The wrist nods ±145° in a fork 63 mm wide inside, and carries the tool's own drive. Datum: wrist centre, x forward, z up.

- Right: a reducer 62 mm across, its back face 19.5 mm out, eight M3 on a 56 mm circle, at 60, 80, 100 and 120° from forward, above and below. On the same circle a 2 mm pin stands 2 mm out of its back, 140° from forward, above.
- Left: a bearing of 25 mm bore, from 31.5 to 38.5 mm out. Two cables, 4.5 and 3.5 mm, enter through its middle.
- Front: a reducer 55 mm across, output face at x 70, eight M3 on a 49 mm circle, at 51, 77, 103 and 129° from left, above and below. The flange of its motor seats at x 32, and a 3 mm pin stands 3 mm out of it, on the same circle at the left. The motor is 38 mm across and reaches back to x −26.
- The cables plug into two sockets that must be reachable from outside. An M3 screw beside them earths the housing.

The fork's root is 80 mm behind the centre. Torque peaks at 29 N m about the nodding axis and 18 about the tool's. Mass here loads every other axis. Hands and pouches brush against it. We make 800 a year.

Two drives cross in this small body, and a light shell round them means a cored casting: A356, sand-cast, milled from four sides, and tumbled so that no sharp edge meets a hand.

The shape is a barrel 72 mm across, crossed by a nose of 61. The barrel is 60 mm wide and clears the fork by 1.5 mm on each side. The nose swings between the fork's cheeks when the wrist nods far back, and there its 61 mm, left as cast, would clear by only 1 mm, and by 0.6 at the fillet beside the barrel, which the spread of a sand casting can use up. So the cuts that face the barrel's ends run on along the nose and mill its two sides flat, 30 mm out from the centre. It then clears by 1.5 mm too, and 2.5 mm of wall is left there. Walls are 5 mm round the side reducer and 3 round the front one, which is itself a stiff steel ring. Where the two seats come closest, from x 31 to 32, only 1 mm stands between them; no bolt pulls there.

Behind the front seat a 40 mm bore takes the motor with 1 mm all round, save at the side reducer: there the bore breaks into the reducer's seat, and the reducer's back is 0.5 mm from the motor. The motor runs back through the wrist's centre, beside the side reducer, and this keeps the nose short.

The journal for the bearing is part of the casting. Its 18 mm hole takes both cables and leaves 3.5 mm of wall. On top a window, 30 by 22 mm, opens onto a floor where the sockets are screwed down, with a flat seat round it for a lid.

The part in CadQuery (millimetres):

```python
"""Wrist housing."""

import math
import cadquery as cq

STOCK = 2.5  # on cast faces that are machined
DRAFT = 1.5
LEAD_IN = 0.5
SLIP = 0.03  # a pilot's clearance, off the shaft
PIN_PLAY = 0.2  # of a pin that only clocks what a pilot centres
FLOAT = 0.5  # between a support bearing's inner ring and its shoulder
GASKET = 1
REBATE = 3.5
PITCH = {3: 0.5}


def polar(r, angle):
    return r * math.cos(math.radians(angle)), r * math.sin(math.radians(angle))


CUP_17 = dict(d=62, length=24, pcd=56, screw=3, angles=[s * a for s in (1, -1) for a in (60, 80, 100, 120)], pin=2, pin_angle=140)
CUP_14 = dict(d=55, length=31.5, pcd=49, screw=3, angles=[s * a for s in (1, -1) for a in (51, 77, 103, 129)], pin=3, pin_angle=0)
BEARING_5 = dict(bore=25, width=7)  # 6805
CARTRIDGE_6 = dict(d=38, flange=2.5, adapter=4, end=-34, encoder=-58)  # the last two are heights over its seat
CARTRIDGE_GAP = 1  # round the housing in its link
MARK, MARK_DEPTH = 3, 1.5  # Two notches face each other across each seam; with the axis at zero, a gauge blade enters both.

WRIST_CABLE_WAY = 18
FORK_IN = 31.5
J5_FACE = 43.5
WRIST_R, WRIST_HALF, NOSE_R, NOSE_END = 36, 30, 30.5, 70  # the nose's sides are milled to WRIST_HALF too, to pass between the fork's cheeks
J6_SEAT = NOSE_END - CUP_14["length"] - CARTRIDGE_6["adapter"] - CARTRIDGE_6["flange"]
WRIST_LID_Z = 36.5
WRIST_LID_SCREWS = [(-15.5, 8), (-15.5, -8), (26, 15.5), (26, -15.5)]
WRIST_WINDOW_FLOOR = 25
WRIST_SOCKETS_SCREW = (11, 0.5)
WRIST_EARTH_AT = (16, 8)
DRILL_POINT = 0.3
J5_SEAT, JOURNAL_5_END = J5_FACE - CUP_17["length"], FORK_IN + BEARING_5["width"]


def rounded(length, width, r, at):
    """A rounded rectangle, centred on a point."""
    return cq.Workplane("XY", origin=at).rect(length - 2 * r, width - 2 * r).offset2D(r)


def pilot_depth(screw):
    """How far the tap drill goes on below a blind thread."""
    return math.ceil(4 * PITCH[screw]) / 2 + 0.5


def tapped(plane, origin, points, screw, depth):
    """Blind threads with their tap drill's holes."""
    threads = cq.Workplane(plane, origin=origin).pushPoints(points).circle(screw / 2).extrude(-depth)
    cores = (
        cq.Workplane(plane, origin=origin)
        .pushPoints(points)
        .circle((screw - PITCH[screw]) / 2)
        .extrude(-depth - pilot_depth(screw))
    )
    return threads.union(cores)


def reducer_bolts(plane, origin, unit):
    return tapped(plane, origin, [polar(unit["pcd"] / 2, a) for a in unit["angles"]], unit["screw"], 7)


def pin_hole(plane, origin, unit):
    """For the pin that clocks a reducer; the pin stands out by its own diameter."""
    d, depth = unit["pin"] + PIN_PLAY, unit["pin"] + 0.5
    drill = (
        cq.Workplane("XZ")
        .polyline([(0, 0), (d / 2, 0), (d / 2, -depth), (0, -depth - DRILL_POINT * d)])
        .close()
        .revolve(360, (0, 0, 0), (0, 1, 0))
        .val()
    )
    return (
        cq.Workplane(plane, origin=origin)
        .pushPoints([polar(unit["pcd"] / 2, unit["pin_angle"])])
        .eachpoint(lambda at: drill.moved(at), True)
    )


def zero_mark(plane, origin, inner, outer):
    return (
        cq.Workplane(plane, origin=origin)
        .center(0, -(inner + outer) / 2)
        .slot2D(outer - inner + MARK, MARK, 90)
        .extrude(-MARK_DEPTH)
    )


# barrel and nose
skin = (
    cq.Workplane("XZ", origin=(0, 40, 0))
    .circle(WRIST_R)
    .extrude(80)
    .union(cq.Workplane("YZ").circle(NOSE_R).extrude(NOSE_END))
    .edges("not(%LINE or %CIRCLE)")
    .fillet(3)
    .intersect(cq.Workplane("XY").box(200, 2 * WRIST_HALF, 100))
)

# boss under the lid
skin = skin.union(rounded(54.4, 46.4, 7.2, (6, 0, 14)).extrude(WRIST_LID_Z - 14, taper=DRAFT))

# journal of the 6805 and its shoulder
journal = (
    cq.Workplane("XZ", origin=(0, JOURNAL_5_END, 0))
    .circle((BEARING_5["bore"] - SLIP) / 2)
    .extrude(JOURNAL_5_END - 20)
    .faces(">Y")
    .edges()
    .chamfer(LEAD_IN)
)
shoulder_end = FORK_IN - FLOAT
shoulder = (
    cq.Workplane("XZ", origin=(0, shoulder_end, 0))
    .circle((BEARING_5["bore"] + 3.5) / 2)
    .extrude(shoulder_end - 20)
)
skin = skin.union(shoulder).union(journal)

# room for the motor
way, end = CARTRIDGE_6["d"] / 2 + CARTRIDGE_GAP - 2, J6_SEAT + CARTRIDGE_6["encoder"] - STOCK
room = (
    cq.Workplane("XY")
    .polyline([(end, 0), (end, 14.5), (end + 7, way), (J6_SEAT + STOCK + 1, way), (J6_SEAT + STOCK + 1, 0)])
    .close()
    .revolve(360, (0, 0, 0), (1, 0, 0))
    .edges("%CIRCLE and (not >X)")
    .fillet(3)
)
# for the motor's leads
room = room.union(cq.Workplane("XY").box(21, 12, 14).edges("|Y").fillet(4).translate((-10.5, 0.5, 17)))
room = room.union(cq.Workplane("XY").box(11, 13, 18).edges("|Z").fillet(3).translate((-3.5, 0.5, 19)))
# for the cables, from the journal up to the window
room = room.union(
    cq.Workplane("YZ", origin=(-8, 0, 0))
    .polyline([(23, 5), (17, 23), (11, 25), (8, 5)])
    .close()
    .offset2D(4)
    .extrude(16)
)
# openings behind reducer 5
depth = J5_SEAT + STOCK + 1
room = room.union(cq.Workplane("XY").box(46.5, depth, 22).edges("|Y").fillet(5).translate((6.25, -depth / 2, 0)))
depth = J5_SEAT + 0.7
room = room.union(cq.Workplane("XY").box(23, depth, 18).edges("|Y").fillet(3).translate((23.5, -depth / 2, 0)))

part = skin.cut(room)

# nose
seat_6, rim = (J6_SEAT, 0, 0), (NOSE_END, 0, 0)
motor_end = J6_SEAT + CARTRIDGE_6["end"] - 1
part = (
    part.cut(cq.Workplane("YZ", origin=seat_6).circle(CUP_14["d"] / 2).extrude(NOSE_END - J6_SEAT))
    .faces(">X")
    .edges(cq.selectors.RadiusNthSelector(0))
    .chamfer(LEAD_IN)
    .cut(
        cq.Workplane("YZ", origin=(motor_end, 0, 0))
        .circle(CARTRIDGE_6["d"] / 2 + CARTRIDGE_GAP)
        .extrude(J6_SEAT - motor_end)
    )
    .cut(reducer_bolts("YZ", seat_6, CUP_14))
    .cut(pin_hole("YZ", seat_6, CUP_14))
    .cut(zero_mark("YZ", rim, CUP_14["d"] / 2 - 2, NOSE_R + 3))
)

# drive side
seat_5, side = (0, -J5_SEAT, 0), (0, -WRIST_HALF, 0)
part = (
    part.cut(cq.Workplane("XZ", origin=seat_5).circle(CUP_17["d"] / 2).extrude(WRIST_HALF - J5_SEAT))
    .faces("<Y")
    .edges(cq.selectors.RadiusNthSelector(0))
    .chamfer(LEAD_IN)
    .cut(reducer_bolts("XZ", seat_5, CUP_17))
    .cut(pin_hole("XZ", seat_5, CUP_17))
    .cut(zero_mark("XZ", side, WRIST_R - 2, WRIST_R + 3))
)

# cable side
part = part.cut(
    cq.Workplane("XZ", origin=(0, JOURNAL_5_END, 0)).circle(WRIST_CABLE_WAY / 2).extrude(JOURNAL_5_END - 14)
)

# top
part = (
    # window to the motor's sockets
    part.cut(rounded(30, 22, 6, (6, 4, WRIST_WINDOW_FLOOR)).extrude(WRIST_LID_Z - WRIST_WINDOW_FLOOR))
    # socket and earth screws
    .cut(
        cq.Workplane("XY", origin=(0, 0, WRIST_WINDOW_FLOOR))
        .pushPoints([WRIST_SOCKETS_SCREW, WRIST_EARTH_AT])
        .circle(3 / 2)
        .extrude(CARTRIDGE_6["d"] / 2 - 2 - WRIST_WINDOW_FLOOR)
    )
    # rebate for the gasket
    .cut(rounded(30 + 2 * REBATE, 22 + 2 * REBATE, 6 + REBATE, (6, 4, WRIST_LID_Z - GASKET)).extrude(GASKET))
    # lid screws
    .cut(tapped("XY", (0, 0, WRIST_LID_Z), WRIST_LID_SCREWS, 3, 7))
)

result = part
```
